- Closes the front of an actuator's barrel and guides its 25 mm thrust rod.
- Datum: the barrel's front face, forward positive, on the centreline.
- Barrel: 53 mm square, bore 40 H8, four M6 threads on a 38 mm square, dowel 3 mm at (8, -22.5).
- Front plate: rear face at +20, 10 mm thick, with a 40 mm hole to be centred and a 3 mm dowel at (-8, -22.5). The M6 screws pass through both.
- It holds a rod bush 25 x 28 x 20; a scraper 25 x 33 x 4.5, whose lip reaches 6 mm ahead of its heel; a ring buffer 34 x 26.5 x 6 with its rear face at -9; and a breather, 8 mm in diameter and 4 mm long, on top.
- With the rod just touching its rear stop, its full diameter ends at +38 and the tool plate stands at +47.
- Side load at the bush: up to 275 N.
- Dusty air; 400 a year.

Everything here must share the rod's axis, so spigot, bush seat and nose are cut in one set-up, from square 6061-T6 bar.

The rear spigot is 39.96 mm and 5 mm long, for the honed bore. In front, a nose of the same diameter centres the plate and runs on to +42, which leaves 5 mm to the tool plate. That length makes room for bush and scraper one behind the other.

The scraper sets the depths. Its lip may not pass +38, so its heel sits at +32, in a groove 33 mm in diameter behind a 5 mm deep mouth. A 1.5 mm land parts it from the bush, which fills +10.5 to +30.5. At 275 N the bush sees 275 / (25 x 20) = 0.55 MPa.

Behind the bush the bore opens to 29 mm. The breather's 4 mm passage enters there at +7.5, so air reaches the barrel along the rod. The buffer sits in a recess 2 mm deep in the spigot.

CAD program (OpenSCAD, mm):

```openscad
// Front cap.

$fn = 96;
eps = 0.01;

LEAD_IN = 0.5;
EDGE = 0.3;
PILOT_PLAY = 0.04;  // comes off each spigot
POINT = 118;  // drill point
DOWEL_D = 3;
DOWEL_DEPTH = 4.5;
DOWEL_DRILL = 2.8;
DOWEL_DRILLED = 5.5;
BARREL_DOWEL = [8, -22.5];  // at the barrel
OUTER_DOWEL = [-8, -22.5];  // at the front plate
SIDE = 53;
CORNER_R = 4;
TIE_PITCH = 38;  // ISO 15552 size 40
TIE_CLEAR = 6.6;  // M6
BORE = 40;  // the barrel's, honed H8; it centres the cap
SPIGOT_D = BORE - PILOT_PLAY;
CAP_L = 20;
NOSE_D = 40;
NOSE_L = 22;
NOSE_EDGE = 0.8;
MOUTH_D = 30;
CAP_SPIGOT = 5;
MOUTH_L = 5;
SCRAPER_D = 33;
SCRAPER_GROOVE = 5;
LAND_D = 25.5;
LAND_L = 1.5;
ROD_BUSH_D = 28;
ROD_BUSH_L = 20;
CAP_RELIEF_D = 29;
CAP_VENT_Z = 7.5;
BREATHER_D = 8;
BREATHER_L = 4;
VENT_D = 4;
BUFFER_SEAT = 2;
BUFFER_PLAY = 0.2;
FRONT_BUFFER = [34, 26.5, 6];  // outside, bore, thickness; polyurethane of 95 Shore A
CAP_FRONT = CAP_L + NOSE_L;
ROD_BUSH_END = CAP_FRONT - MOUTH_L - SCRAPER_GROOVE - LAND_L;

nose = NOSE_D - PILOT_PLAY;
groove = CAP_FRONT - MOUTH_L;
relief_end = ROD_BUSH_END - ROD_BUSH_L - LEAD_IN;
buffer_d = FRONT_BUFFER[0] + BUFFER_PLAY;

// A solid of revolution about z, from its [diameter, z] corners.
module revolved(outline)
    rotate_extrude()
        polygon([for (p = outline) [p[0] / 2, p[1]]]);

function point_length(d) = d / 2 / tan(POINT / 2);

// A hole down from z = 0: d to depth, then a drill point.
module blind(d, depth)
    revolved([
        [0, eps], [d, eps], [d, -depth],
        [0, -depth - point_length(d)]
    ]);

// Reamed to depth, then the pilot drill's length and point.
module dowel_hole() {
    blind(DOWEL_DRILL, DOWEL_DRILLED);
    translate([0, 0, -DOWEL_DEPTH])
        cylinder(d = DOWEL_D, h = DOWEL_DEPTH + eps);
}

module breather_seat(vent_depth) {
    revolved([
        [0, eps],
        [BREATHER_D + 2 * EDGE, eps],
        [BREATHER_D + 2 * EDGE, 0],
        [BREATHER_D, -EDGE],
        [BREATHER_D, -BREATHER_L],
        [0, -BREATHER_L]
    ]);
    blind(VENT_D, vent_depth);
}

module plate_outline()
    offset(r = CORNER_R)
        square(SIDE - 2 * CORNER_R, center = true);

// The square plate, with both end outlines chamfered.
module plate()
    hull() {
        translate([0, 0, EDGE])
            linear_extrude(CAP_L - 2 * EDGE)
                plate_outline();
        linear_extrude(CAP_L)
            offset(delta = -EDGE)
                plate_outline();
    }

module spigot_and_nose()
    revolved([
        [0, -CAP_SPIGOT],
        [SPIGOT_D - 2 * LEAD_IN, -CAP_SPIGOT],
        [SPIGOT_D, -CAP_SPIGOT + LEAD_IN],
        [SPIGOT_D, CAP_L / 2],
        [nose, CAP_L / 2],
        [nose, CAP_FRONT - NOSE_EDGE],
        [nose - 2 * NOSE_EDGE, CAP_FRONT],
        [0, CAP_FRONT]
    ]);

// Buffer seat, relief, rod bush, land, scraper groove and mouth.
module rod_bore()
    revolved([
        [0, -CAP_SPIGOT - eps],
        [buffer_d, -CAP_SPIGOT - eps],
        [buffer_d, BUFFER_SEAT - CAP_SPIGOT],
        [CAP_RELIEF_D, BUFFER_SEAT - CAP_SPIGOT],
        [CAP_RELIEF_D, relief_end],
        [ROD_BUSH_D + 2 * EDGE, relief_end],
        [ROD_BUSH_D, relief_end + EDGE],
        [ROD_BUSH_D, ROD_BUSH_END],
        [LAND_D, ROD_BUSH_END],
        [LAND_D, groove - SCRAPER_GROOVE],
        [SCRAPER_D, groove - SCRAPER_GROOVE],
        [SCRAPER_D, groove],
        [MOUTH_D, groove],
        [MOUTH_D, CAP_FRONT - LEAD_IN],
        [MOUTH_D + 2 * LEAD_IN, CAP_FRONT],
        [MOUTH_D + 2 * LEAD_IN, CAP_FRONT + eps],
        [0, CAP_FRONT + eps]
    ]);

difference() {
    union() {
        plate();
        spigot_and_nose();
    }

    rod_bore();

    for (x = [-1, 1], y = [-1, 1])
        translate([x * TIE_PITCH / 2, y * TIE_PITCH / 2, -eps])
            cylinder(d = TIE_CLEAR, h = CAP_L + 2 * eps);

    translate(BARREL_DOWEL)
        rotate([0, 180, 0])
            dowel_hole();

    translate([OUTER_DOWEL[0], OUTER_DOWEL[1], CAP_L])
        dowel_hole();

    translate([0, SIDE / 2, CAP_VENT_Z])
        rotate([-90, 0, 0])
            breather_seat(SIDE / 2 - LAND_D / 2);
}
```
